A submerged pool robot needs a little lift low down at four places on its chassis, at least 0.75 N per float. The place for it is a nest in the side frame, 45.4 × 43.4 mm at its mouth and 14 mm deep, which tapers slightly to its floor. A side plate closes the space 48.2 mm from the nest's floor and is screwed on last. The float must stay put when the robot is tipped or stands on a wall, must not soak up water, and is never touched in service. Four go into each robot, so 160,000 a year.

Lift per volume settles the material: closed-cell foam, moulded to shape from a charge, which needs no skin or seal.

The block fills the space it is given. It is 45.2 × 43.2 at the foot, so it presses lightly into the tapered nest, and 48.1 long, so the side plate keeps it there with no fastener. It narrows by 1° per side towards the plate, which lets it leave the mould.

About 87 cm³ remains after the recesses, which displaces 0.85 N of water; a few grams of foam leave a little over 0.8 N. The outer face has a shallow round recess, 24 across and 2 deep, and one flank has two slots 7 wide.

The part in FreeCAD (millimetres):

```python
"""Trim float, drawn about its own middle line along x. The nest's floor lies at x = 164, not at 0, and the side plate's inner face at x = 212.2."""

import math
import FreeCAD as App
import Part
from FreeCAD import Vector

FRAME_OUT = 164
PLATE_OUT = 214.5
TRIM_FLOAT = (50.5, 95.5, 28, 71)


def rect(u0, u1, v0, v1, r, at):
    """A rounded rectangle across x, u along y and v along z."""
    k = r * (1 - math.sqrt(0.5))
    points = [
        (u0 + r, v0), (u1 - r, v0), (u1 - k, v0 + k),
        (u1, v0 + r), (u1, v1 - r), (u1 - k, v1 - k),
        (u1 - r, v1), (u0 + r, v1), (u0 + k, v1 - k),
        (u0, v1 - r), (u0, v0 + r), (u0 + k, v0 + k),
    ]
    points = [Vector(at, u, v) for u, v in points]
    edges = []
    for i in range(0, 12, 3):
        a, b, middle, c = points[i], points[i + 1], points[i + 2], points[(i + 3) % 12]
        edges.append(Part.LineSegment(a, b).toShape())
        edges.append(Part.Arc(b, middle, c).toShape())
    return Part.Wire(edges)


def pad(u0, u1, v0, v1, r, start, end, draft=1):
    """An extrusion that narrows toward its end by the draft angle."""
    by = abs(end - start) * math.tan(math.radians(draft))
    return Part.makeLoft([
        rect(u0, u1, v0, v1, r, start),
        rect(u0 + by, u1 - by, v0 + by, v1 - by, max(r - by, 0.3), end),
    ], True, True)


(y0, y1, z0, z1), face = TRIM_FLOAT, PLATE_OUT - 2.4
half_u, half_v = (y1 - y0) / 2 + 0.1, (z1 - z0) / 2 + 0.1
block = pad(-half_u, half_u, -half_v, half_v, 3, FRAME_OUT, face)

hole = Part.makeCone(12 - 3 * math.tan(math.radians(5)), 12, 3, Vector(face - 2, 0, 0), Vector(1, 0, 0))
block = block.cut(hole)
for z in (-11, 11):
    pocket = pad(15, 30, z - 3.5, z + 3.5, 1, face + 1, 185)
    block = block.cut(pocket)

result = block.removeSplitter()
Part.show(result)
```
